- Holds a robot's track frame at a fixed distance from its hull; fourteen share the work on each side.
- The hull wall's outer face and the frame's inner plate are 54 mm apart, and parallel.
- From the plate, an M8 stud stands out 12 mm. It also needs something to clamp the plate against the stud's shoulder.
- The wall, 4 mm thick, has a 9 mm hole on the same axis and can be reached from inside with a key.
- The worst-placed one takes 830 N along its axis and 90 N across it in a 3 g bump.
- The nearest neighbour of its kind is 60 mm away, centre to centre.
- Exposed to mud and water. 1,680 a year.

This part is a spacer and the stud's nut at once. I turn it from 20 mm 6061-T6 bar, 54 mm long. The 20 mm faces spread the clamping on plate and wall. At the weakest section, a cross hole in the middle, 196 mm² of metal carries the 830 N at about 4 MPa.

Both ends are tapped M8, 15 mm deep. The stud enters 12 mm, and an M8 x 16 screw through the 4 mm wall also enters 12, so neither bottoms. With equal ends it can't be fitted the wrong way round.

A round bar gives a spanner no hold. Flats would need a second milling set-up on 1,680 pieces, so I drill one 6 mm hole across the middle for a tommy bar. The tapping drills end about 3 mm short of it, which keeps mud out of the threads. The end edges have 0.5 mm chamfers.

CAD program (CadQuery, mm):

```python
"""Frame mount."""

import cadquery as cq

PITCH = {2.5: 0.45, 3: 0.5, 4: 0.7, 5: 0.8, 6: 1, 8: 1.25, 10: 1.5}  # ISO metric coarse
PLATE_T = 4
HULL_HALF = 185
TRACK_X = 256
FRAME_GAP = 13  # from the track's middle to each side plate
FRAME_OUT = FRAME_GAP + PLATE_T
MOUNT_D, MOUNT_L = 20, TRACK_X - FRAME_OUT - HULL_HALF
TOMMY_D = 6


def blind_thread(d, end, depth, way):
    """Corners of a tapped hole in the face at z = end of a round piece, from its mouth to the axis; way is +1 or -1, into the metal."""
    core, drilled = (d - PITCH[d]) / 2, depth + 3 * PITCH[d]
    return [(d / 2, end), (d / 2, end + way * depth), (core, end + way * depth), (core, end + way * drilled), (0, end + way * (drilled + 0.6 * core))]


MOUNT_THREAD = 15
CHAMFER = 0.5

mount = (
    cq.Workplane("XZ")
    .polyline([
        *blind_thread(8, 0, MOUNT_THREAD, 1)[::-1],
        (MOUNT_D / 2 - CHAMFER, 0),
        (MOUNT_D / 2, CHAMFER),
        (MOUNT_D / 2, MOUNT_L - CHAMFER),
        (MOUNT_D / 2 - CHAMFER, MOUNT_L),
        *blind_thread(8, MOUNT_L, MOUNT_THREAD, -1),
    ])
    .close()
    .revolve(360, (0, 0, 0), (0, 1, 0))
)

# for a tommy bar
tommy = cq.Workplane("YZ", origin=(0, 0, MOUNT_L / 2)).circle(TOMMY_D / 2).extrude(MOUNT_D, both=True)

result = mount.cut(tommy)
```
